After an emergency stop has been released by a clockwise twist of 70°, a spring must turn its head back against an estimated 40 to 50 N mm of friction; 20,000 a year, for outdoor crane controls. It acts between two rings on the stop's axis, 18 mm outside and 15.4 mm inside, each with a slot 1.5 mm wide: the lower slot holds the wire's centre at height 0 and 2.4 mm to one side of a common radius, the upper one, at rest, at 13.4 mm and 2.4 mm to the other side. Assembly winds the spring by 70° before the twist adds its own 70°, the upper ring comes down 6 mm when the stop is struck, and the room is 25 mm across outside, with another spring 11 mm across in the middle.

The spring has to beat friction from its rest position, so the winding at assembly matters most. In place it has four turns of 1.2 mm wire at 21.6 mm mean diameter, which gives 193,000 x 1.2⁴ / (64 x 21.6 x 4) = 72 N mm per radian. Wound by 70°, it turns back with 88 N mm, about twice the friction. It leaves the coiler 70° short of this fitted shape.

The coil is left-handed, so a clockwise twist winds it tighter. At full twist its inside shrinks to 21.6 x 4 / 4.19 - 1.2 = 19.4 mm, still clear of the 18 mm rings.

The turns are open, at 3.35 mm pitch. With the head down 6 mm and fully twisted, the pitch is 7.4 / 4.19 = 1.8 mm, so the 1.2 mm wire does not bind.

Each end bends inward through its slot and stops short of the inner spring. At 140° of winding the wire sees 32 x 177 / (π x 1.2³) = 1,040 MPa, so its life needs a test. Stainless wire suits outdoor use.

The model, in FreeCAD:

```python
"""Twist spring."""

import math

import FreeCAD as App
import Part
from FreeCAD import Vector

COIL_R = 10.8
COIL_WIRE = 1.2
COIL_PITCH = 3.35
COIL_TURNS = 4
COIL_BEND = 2.4
COIL_LEG = 2.4

inward = Vector(-1, 0, 0)
coil = Part.makeHelix(COIL_PITCH, COIL_PITCH * COIL_TURNS, COIL_R, 0, True).Edges[0]

ends = []
for end, way in ((coil.FirstParameter, -1), (coil.LastParameter, 1)):
    lead = coil.tangentAt(end) * way
    start = coil.valueAt(end)
    knee = start + (lead + inward) * COIL_BEND
    middle = start + inward * COIL_BEND + (lead - inward) * (COIL_BEND * math.sqrt(0.5))
    tip = knee + inward * COIL_LEG
    ends.append((start, middle, knee, tip))

(start_0, middle_0, knee_0, tip_0), (start_1, middle_1, knee_1, tip_1) = ends
path = Part.Wire([
    Part.LineSegment(tip_0, knee_0).toShape(),
    Part.Arc(knee_0, middle_0, start_0).toShape(),
    coil,
    Part.Arc(start_1, middle_1, knee_1).toShape(),
    Part.LineSegment(knee_1, tip_1).toShape(),
])
profile = Part.Wire([Part.makeCircle(COIL_WIRE / 2, tip_0, inward)])

result = path.makePipeShell([profile], True, False)
Part.show(result)
```
